A test robot's link joins two parallel axes, shoulder and elbow, 600 mm apart, and at each meets a reducer's output face: 250 mm across, with a 184 mm pilot 3 mm high and 24 M16 threads on a 210 mm circle; the elbow face lies 39 mm outward of the shoulder face. Each hub has an oil-tight lid with a 130 mm spigot and four M6 screws on 154 mm, each takes an M8 x 1 zeroing cartridge at 131 mm radius, 40 degrees (shoulder) and 132.5 degrees (elbow) from the shoulder-to-elbow direction, and a cable holder needs two M8 threads 440 mm along, 24 and 60 mm across and 187 mm out. The lug of an earth wire needs an M6 thread 150 mm along, 45 mm across and 172 mm out. With gravity, the drives, which give 12,000 and 8,800 N m at their peak, can press it with 17,000 and 11,300 N m, on the line between the axes, against 46 mm buffers at 188 mm radius, centred 25 mm inward of each face; 150 a year, indoors.

A closed box resists both bending and the twist from the offset faces, so the waist is hollow. It is 224 mm wide and about 130 mm deep at the middle, with walls of roughly 15 to 18 mm. Ductile iron, sand-cast on one core, gives that shape without welds. Ports of 100 x 52 mm join the hollow to an open dish at each hub, so the core is one piece and the sand comes out.

The dishes also give access to the M16 screws, which clamp a 32 mm floor. Against a stop, drive and buffer together load the worst of them with 12,000 / (0.105 x 24) + 90,000 / 24 = 8,500 N sideways, which friction under a tight M16 holds.

A lug at each hub reaches 34 mm inward to meet the buffers. The shoulder's lug takes 17,000 / 0.188 = 90 kN and stands on a broader buttress. Scallops in the dish rims make room for the cartridges.

The hub faces, registers, lid seats, pads and holes are milled, from two sides.

The part in build123d (millimetres):

```python
"""Link arm. The shoulder axis (A2) is at x = z = 0 and the elbow axis (A3) at x = 600; outward is -y, and the shoulder face lies at y = -203.
Sizes across run along +z, and angles turn from +x toward +z."""

from collections import namedtuple
from functools import cache
from math import asin, cos, degrees, radians, sin
from build123d import *

X, Y, Z = Vector(1, 0, 0), Vector(0, 1, 0), Vector(0, 0, 1)
COARSE = {3: 0.5, 4: 0.7, 5: 0.8, 6: 1, 8: 1.25, 10: 1.5, 12: 1.75, 16: 2, 20: 2.5}  # ISO 261 pitches
BRACKET_T = 5
LEAD_IN = 0.5
STEP_LEAD_IN = 0.3
SMALL_O_RING = (130, 2)
SQUEEZE = 0.25
Holes = namedtuple("Holes", "points out d depth kind recess pitch", defaults=("through", None, None))
Sheet = namedtuple("Sheet", "t corners holes flaps", defaults=((),))  # corners (x, y, radius), holes (x, y, d) or a window's corners
Reducer = namedtuple("Reducer", "rim rim_t body body_h spigot back carrier head head_t pilot centre pins")


def spot(axis, level, u=0, v=0):
    """The point at that level along an axis, and u, v along the other two."""
    return Vector({"x": (level, u, v), "y": (u, level, v), "z": (u, v, level)}[axis])


def polar(radius, angle, centre=(0, 0)):
    return centre[0] + radius * cos(radians(angle)), centre[1] + radius * sin(radians(angle))


def ring(axis, level, radius, angles, centre=(0, 0)):
    return [spot(axis, level, *polar(radius, a, centre)) for a in angles]


def evenly(count, first=0):
    return [first + 360 * k / count for k in range(count)]


def in_groups(first, count, pitch):
    return [a + pitch * (k - (count - 1) / 2) for a in evenly(4, first) for k in range(count)]


def box(u0, u1, v0, v1, radius=0):
    return [(u0, v0, radius), (u1, v0, radius), (u1, v1, radius), (u0, v1, radius)]


def gauge_hole(seat_at, out, wall, spot_face=(11, 3)):
    """The M8 x 1 seat of a zeroing cartridge."""
    return Holes([seat_at], out, 8, wall, "tapped through", spot_face, 1)


def o_ring_seat(size):
    """Diameter and depth of the step at a bore's mouth in which a flange squeezes its O-ring."""
    inside, cord = size
    return inside + 2.7 * cord, (1 - SQUEEZE) * cord


LINK = 600
ZERO = {"A1": 0, "A2": -90, "A3": 0, "A4": 0, "A5": 0, "A6": 0}
GAUGE_L = 34
GAUGE_GAP = 1
A1_GEAR = Reducer(rim=412, rim_t=22, body=356, body_h=33, spigot=344, back=46, carrier=300, head=330, head_t=2, pilot=200, centre=110, pins=51)
MAIN_GEAR = Reducer(rim=316, rim_t=36, body=276, body_h=72, spigot=260, back=20, carrier=236, head=250, head_t=2, pilot=184, centre=48, pins=60)
A2_GEAR = MAIN_GEAR._replace(back=58)  # A2 bears the arm without a counterbalance: wider discs and bearings make its reducer deeper behind the seat
A4_GEAR = Reducer(rim=208, rim_t=31, body=172, body_h=45, spigot=140, back=10, carrier=122, head=172, head_t=17, pilot=100, centre=50, pins=60)
A5_GEAR = Reducer(rim=170, rim_t=28, body=164, body_h=32, spigot=140, back=2, carrier=124, head=128, head_t=10, pilot=96, centre=34, pins=41)
A6_GEAR = Reducer(rim=150, rim_t=10, body=122, body_h=32, spigot=116, back=7, carrier=100, head=110, head_t=4, pilot=40, centre=22, pins=42)
PILOT_H = 3
A1_CASE, A1_CARRIER = (196, evenly(20, 9)), (125, evenly(16))
MAIN_CASE, MAIN_CARRIER = (148, evenly(36)), (105, evenly(24))
A4_CASE, A4_CARRIER = (95, in_groups(40, 5, 10)), (74, [*range(-84, 85, 12), *range(132, 229, 12)])
A5_CASE, A5_CARRIER = (77, range(45, 316, 30)), (55, range(-120, 121, 20))
A6_CASE, A6_CARRIER = (68, in_groups(45, 3, 14)), (32, [a for a in evenly(12) if a % 180])
CARRIER_DOWEL = (8, 20)
CASE_NOTCH = {MAIN_GEAR: (131, 125), A4_GEAR: (74, 98), A5_GEAR: (74, 0), A6_GEAR: (68, 0)}  # radius and angle of the zeroing notch
SMALL_DOWEL = (6, 14)
CASE_DOWEL = {MAIN_GEAR: (138, 125, CARRIER_DOWEL), A4_GEAR: (A4_CASE[0], 85, CARRIER_DOWEL), A5_GEAR: (A5_CASE[0], 180, SMALL_DOWEL), A6_GEAR: (A6_CASE[0], 270, SMALL_DOWEL)}
CASE_HOLES = {g: Holes(ring("z", g.rim_t, *circle), Z, d, g.rim_t) for g, circle, d in ((A1_GEAR, A1_CASE, 13), (MAIN_GEAR, MAIN_CASE, 13), (A4_GEAR, A4_CASE, 9), (A6_GEAR, A6_CASE, 6.6))}
CASE_HOLES[A5_GEAR] = Holes(ring("z", 0, *A5_CASE), -Z, 8, 18, "blind")
CARRIER_TAPS = {g: Holes(ring("z", g.body_h + g.head_t, *circle), Z, d, depth, "blind") for g, circle, d, depth in (
    (A1_GEAR, A1_CARRIER, 16, 24), (MAIN_GEAR, MAIN_CARRIER, 16, 22), (A4_GEAR, A4_CARRIER, 8, 15), (A5_GEAR, A5_CARRIER, 8, 15), (A6_GEAR, A6_CARRIER, 8, 12))}
for pattern in (CASE_NOTCH, CASE_DOWEL, CASE_HOLES, CARRIER_TAPS):  # shoulder and elbow have the same rim and output face
    pattern[A2_GEAR] = pattern[MAIN_GEAR]
A2_SEAT = -129
A2_FIRST_SCREW = 5
HOLDER_SCREWS = (-20, 20)
A3_STOP = 7.5
A3_SEAT = -168
HUB_FACES = {0: A2_SEAT - MAIN_GEAR.body_h - MAIN_GEAR.head_t, LINK: A3_SEAT - MAIN_GEAR.body_h - MAIN_GEAR.head_t}
HUB_R, HUB_FLOOR, HUB_BORE, DISH_R, WAIST = 146, 32, 130, 124, 112
LINK_BACK, LINK_ARCH, LINK_EDGE, LINK_WALL = -252, [(-170, -278), (320, -382), (770, -286)], 13, 18
LINK_HOLLOW = [(144, -270, 8), (456, -270, 8), (456, -354, 8), (320, -364, 300), (144, -350, 8)]
LINK_PORT, LINK_PORTS = (100, 52), [(90, 160, -306), (440, 510, -306)]  # opening from each dish into the hollow waist: its size; from x, to x, at y
LUG_FROM, LUG_TO, LUG_HALF, LUG_DEPTH = 168, 212, 18, 34
LUG_BUTTRESS = box(130, LUG_TO + 2, -44, 44, 14)  # carries the long lug of A2 up to the buffers' edge
LINK_HOLES = [Holes(ring("y", y - HUB_FLOOR, *MAIN_CARRIER, (x, 0)), -Y, 17.5, HUB_FLOOR, recess=(26, 4)) for x, y in HUB_FACES.items()]
LINK_GAUGE_R, LINK_GAUGE_WALL, SCALLOP_R, SCALLOP_D = CASE_NOTCH[MAIN_GEAR][0], GAUGE_L + GAUGE_GAP - MAIN_GEAR.head_t, 127, 22
LINK_GAUGE_ANGLES = [CASE_NOTCH[MAIN_GEAR][1] + a for a in (A2_FIRST_SCREW + ZERO["A2"], A3_STOP - ZERO["A3"])]
LINK_GAUGES = [gauge_hole(spot("y", y - LINK_GAUGE_WALL, *polar(LINK_GAUGE_R, a, (x, 0))), -Y, LINK_GAUGE_WALL) for (x, y), a in zip(HUB_FACES.items(), LINK_GAUGE_ANGLES)]
COVER_SEAT_R, COVER_SEAT_H, COVER_SCREWS = 88, 38, (77, evenly(4, 45))
HUB_COVER_TAPS = [Holes(ring("y", y - COVER_SEAT_H, *COVER_SCREWS, (x, 0)), -Y, 6, 12, "tapped") for x, y in HUB_FACES.items()]
LINK_PAD, LINK_PAD_Y, LINK_HOLDER_AT = (440, 10), -390, -45
LINK_PLATE = Sheet(BRACKET_T, box(-20, 20, -80, 62, 10), [(0, v, 9) for v in (14, 50)] + [(0, LINK_HOLDER_AT + v, 6.6) for v in HOLDER_SCREWS])
LINK_PLATE_AT = Plane(spot("y", LINK_PAD_Y, *LINK_PAD), X, -Y).location
ZERO_MARK_END = LINK + HUB_R + 5
ZERO_MARK = box(LINK + 130, ZERO_MARK_END + 3, -34, 34, 4)
LINK_PAD_TAPS = Holes([(LINK_PLATE_AT * Pos(u, v)).position for u, v, d in LINK_PLATE.holes[:2]], -Y, 8, 13, "tapped")
LINK_BOSS_TAPS = Holes([Vector(240, -394, -80), Vector(350, -394, -70), Vector(240, -394, 80)], -Y, 8, 13, "tapped")
LINK_EARTH_TAP = Holes([Vector(150, -375, 45)], -Y, 6, 9, "tapped", (20, 2))


def across(axis, level):
    """The sketch plane at that level along an axis."""
    return {"x": Plane.YZ.offset(level), "y": Plane.XZ.offset(-level), "z": Plane.XY.offset(level)}[axis]


def outline(corners, plane=Plane.XY):
    """A sketch through corners (u, v) or (u, v, radius)."""
    with BuildSketch(plane) as sketch:
        Polygon(*[c[:2] for c in corners], align=None)
        for u, v, radius in (c for c in corners if len(c) > 2 and c[2]):
            fillet(sketch.vertices().sort_by_distance((u, v, 0))[0], radius)
    return sketch.sketch


def disc(radius, plane=Plane.XY, centre=(0, 0)):
    with BuildSketch(plane) as sketch:
        with Locations(centre):
            Circle(radius)
    return sketch.sketch


def prism(corners, axis, start, end, draft=0, mode=Mode.ADD):
    """Extrudes an outline along an axis; with draft it narrows toward the end."""
    face, way = outline(corners, across(axis, start)).face(), spot(axis, end - start).normalized()
    extrude(face if face.normal_at().dot(way) > 0 else -face, abs(end - start), taper=draft, mode=mode)


def lathe(corners, axis="z", centre=(0, 0), mode=Mode.ADD):
    """Revolves a half section (radius, level) about an axis."""
    origin, way, side = spot(axis, 0, *centre), spot(axis, 1), spot(axis, 0, *polar(1, 253))
    revolve(outline(corners, Plane(origin, side, side.cross(way))), Axis(origin, way), mode=mode)


def rod(d, start, end, axis="z", centre=(0, 0), mode=Mode.ADD):
    extrude(disc(d / 2, across(axis, start), centre), abs(end - start), spot(axis, end - start).normalized(), mode=mode)


def bore(d, start, end, axis="z", centre=(0, 0)):
    rod(d, start, end, axis, centre, Mode.SUBTRACT)


def lead_in(d, mouth, way, axis="z", centre=(0, 0), size=LEAD_IN):
    lathe([(0, mouth), (d / 2 + size, mouth), (d / 2, mouth + way * size), (0, mouth + way * size)], axis, centre, Mode.SUBTRACT)


def register(d, mouth, floor, axis="z", centre=(0, 0), lead=LEAD_IN):
    """A bore that takes a pilot, a bearing or a seal, with a lead-in chamfer at its mouth."""
    bore(d, mouth, floor, axis, centre)
    lead_in(d, mouth, 1 if floor > mouth else -1, axis, centre, lead)


def o_ring_step(size, face, way, axis, centre=(0, 0)):
    d, depth = o_ring_seat(size)
    bore(d, face, face + way * depth, axis, centre)
    lead_in(size[0], face + way * depth, way, axis, centre, STEP_LEAD_IN)


def bosses(holes, d, height):
    """A drafted cast boss under each hole."""
    with Locations([Plane(p, z_dir=holes.out) for p in holes.points]):
        Cone(d / 2 + height / 15, d / 2, height, align=(Align.CENTER, Align.CENTER, Align.MAX))


def earth_bosses(taps):
    """Each boss is narrower than its spot face, so that the lug lies clear on bare metal."""
    bosses(taps._replace(points=[p + taps.out * taps.recess[1] for p in taps.points]), 16, 14)


def hole_cutter(holes):
    r, pitch = holes.d / 2, holes.pitch or COARSE.get(holes.d)
    section = [(0, holes.recess[1]), (holes.recess[0] / 2, holes.recess[1]), (holes.recess[0] / 2, 0)] if holes.recess else [(0, 0)]
    section += [(r, 0), (r, -holes.depth)]
    if holes.kind == "tapped":
        section += [(r - pitch / 2, -holes.depth), (r - pitch / 2, -holes.depth - 2 * pitch)]
    with BuildPart() as cutter:
        lathe(section + [(0, section[-1][1])])
    return cutter.part


def drill(*patterns):
    for holes in patterns:
        cutter = hole_cutter(holes)
        with Locations([Plane(p, z_dir=holes.out) for p in holes.points]):
            add(cutter, mode=Mode.SUBTRACT)


def link_plan(y, inset):
    """The link arm seen along its axes: two hubs and a hollow-sided waist that runs into them."""
    flank = ((LINK / 2) ** 2 + WAIST**2 - HUB_R**2) / (2 * (HUB_R - WAIST))
    r, lean = HUB_R - inset, degrees(asin(LINK / 2 / (flank + HUB_R)))
    u, v = polar(r, 90 - lean)
    with BuildSketch(across("y", y)) as sketch:
        with BuildLine():
            ThreePointArc((u, v), (-r, 0), (u, -v))
            ThreePointArc((u, -v), (LINK / 2, inset - WAIST), (LINK - u, -v))
            ThreePointArc((LINK - u, -v), (LINK + r, 0), (LINK - u, v))
            ThreePointArc((LINK - u, v), (LINK / 2, WAIST - inset), (u, v))
        make_face()
    return sketch.sketch


@cache
def link_skin():
    with BuildPart() as skin:
        extrude(link_plan(LINK_BACK, 0), 150, taper=1.2)
        with BuildSketch():
            with BuildLine():
                ThreePointArc(*LINK_ARCH)
                Polyline(LINK_ARCH[0], (LINK_ARCH[0][0], -200), (LINK_ARCH[2][0], -200), LINK_ARCH[2])
            make_face()
        extrude(amount=200, both=True, mode=Mode.INTERSECT)
        fillet(skin.faces().sort_by(Axis.Y)[0].edges(), LINK_EDGE)
        for (x, y), way in zip(HUB_FACES.items(), (1, -1)):
            lathe([(0, y), (MAIN_GEAR.body / 2, y), (HUB_R - 1, LINK_BACK), (0, LINK_BACK)], "y", (x, 0))
            prism(box(*sorted((x + way * LUG_FROM, x + way * LUG_TO)), -LUG_HALF - 2, LUG_HALF + 2, 6), "y", LINK_BACK, y + LUG_DEPTH, 1.5)
        prism(LUG_BUTTRESS, "y", LINK_BACK, HUB_FACES[0] - 2, 12)
        prism(ZERO_MARK, "y", LINK_BACK, LINK_BACK - 30, 1.5)
        bosses(LINK_PAD_TAPS, 26, 24)
        bosses(LINK_BOSS_TAPS, 24, 30)
        earth_bosses(LINK_EARTH_TAP)
    return skin.part


@cache
def link_room():
    """Both dishes, the hollow waist and the ports between them."""
    with BuildPart() as room:
        for (x, y), angle in zip(HUB_FACES.items(), LINK_GAUGE_ANGLES):
            floor, seat = y - HUB_FLOOR - 2, y - COVER_SEAT_H
            rod(SCALLOP_D, floor, -410, "y", polar(SCALLOP_R, angle, (x, 0)))
            lathe([(0, y + 10), (HUB_BORE / 2 - 4, y + 10), (HUB_BORE / 2 - 4, seat), (COVER_SEAT_R, seat), (COVER_SEAT_R + 2, floor), (DISH_R, floor, 2), (DISH_R + 3, -410), (0, -410)], "y", (x, 0))
        prism(LINK_HOLLOW, "z", LINK_WALL - WAIST, WAIST - LINK_WALL)
        for x0, x1, y in LINK_PORTS:
            with BuildSketch(Plane.YZ.offset(x0)):
                with Locations((y, 0)):
                    SlotOverall(*LINK_PORT, rotation=90)
            extrude(amount=x1 - x0)
    return room.part


with BuildPart() as link:
    add(link_skin())
    add(link_room(), mode=Mode.SUBTRACT)
    prism(box(ZERO_MARK_END, ZERO_MARK_END + 10, -40, 40), "y", LINK_BACK + 1, LINK_BACK - 31, mode=Mode.SUBTRACT)
    for x, y in HUB_FACES.items():
        register(MAIN_GEAR.pilot, y, y - PILOT_H - 1, "y", (x, 0))
        bore(HUB_BORE, y, y - COVER_SEAT_H, "y", (x, 0))
        o_ring_step(SMALL_O_RING, y - COVER_SEAT_H, 1, "y", (x, 0))
    drill(*LINK_HOLES, *LINK_GAUGES, *HUB_COVER_TAPS, LINK_PAD_TAPS, LINK_BOSS_TAPS, LINK_EARTH_TAP)

result = link.part
```
